The carriage of a laser cutter needs a shelf at its rear for small equipment. Positions are (across, back) from the middle of the top plate's front edge, in mm.

- It fixes onto the carriage's 20 mm top plate, which ends 310 back, by four M5 threads at ±95 across, 275 and 298 back.
- A gas valve block of 0.9 kg is held by two M5 screws at (18, 535) and (102, 535).
- A circuit board on four M3 spacers, 70 x 50 apart, is centred at (-55, 530).
- A drag chain's arm is held by two M5 screws at (-70, 450) and (-70, 480). It loads the shelf with 50 N.
- An M6 earth screw sits at (25, 325).
- Room: ±117 across, from 250 to 583 back.
- The carriage accelerates at 1 g, so keep it light. 40 a year.

Everything mounts from above onto one level, so the shelf is a flat plate, laser-cut from 6.35 mm 6061 aluminium. It measures 224 x 318 mm and weighs about 1.2 kg; in steel it would be 3.5 kg.

It starts 262 mm back, clear of the room's front limit, and laps the top plate by 48 mm. Two rows of screws in that lap hold it against tipping. From there it overhangs 270 mm. The chain's 50 N and the valve block bend it with about 10 N m at the top plate's edge, which gives 7 MPa.

The thickness is set by the threads more than by the load. M5 gets eight turns in 6.35 mm, so valve, chain arm and board need no nuts held from underneath while their screws are turned from above.

The small holes are drilled in a jig after the laser has cut the outline. The earth point is masked from any coating to leave bare metal.

CAD program (FreeCAD, mm):

```python
"""Carriage deck; z = 0 is the underside of the top plate that it lies on."""

import FreeCAD as App
import Part
from FreeCAD import Vector

HEAVY = 6.35
CLEAR = {3: 3.4, 4: 4.5, 5: 5.5, 6: 6.6, 8: 9, 10: 11, 12: 13.5}
CAR_W = 234
TOP_T = 20
DECK_Y0, DECK_Y1, DECK_BOLTS = 262, 580, [(x, y) for x in (-95, 95) for y in (275, 298)]
DECK_EARTH = (25, 325)
SHELF_BOLTS = [(-70, 450), (-70, 480)]
CAR_BOARD_AT = (-55, 530)
VALVE_AT = (60, 535)
BOARD_BOLTS = [(x, y) for x in (-35, 35) for y in (-25, 25)]


def drill(shape, points, d, depth):
    return shape.cut([Part.makeCylinder(d / 2, depth, Vector(*p)) for p in points])


def valve_bolts():
    return [(VALVE_AT[0] + x, VALVE_AT[1]) for x in (-42, 42)]


deck = Part.makeBox(CAR_W - 10, DECK_Y1 - DECK_Y0, HEAVY, Vector(-(CAR_W / 2 - 5), DECK_Y0, TOP_T))
corners = [e for e in deck.Edges if e.BoundBox.ZLength > HEAVY / 2]
deck = deck.makeFillet(6, corners)
deck = drill(deck, [(x, y, TOP_T) for x, y in DECK_BOLTS], CLEAR[5], HEAVY)
deck = drill(deck, [(x, y, TOP_T) for x, y in SHELF_BOLTS + valve_bolts()], 5, HEAVY)
deck = drill(deck, [(CAR_BOARD_AT[0] + x, CAR_BOARD_AT[1] + y, TOP_T) for x, y in BOARD_BOLTS], 3, HEAVY)
deck = drill(deck, [(*DECK_EARTH, TOP_T)], 6, HEAVY)  # earth point, masked

result = deck
Part.show(result)
```
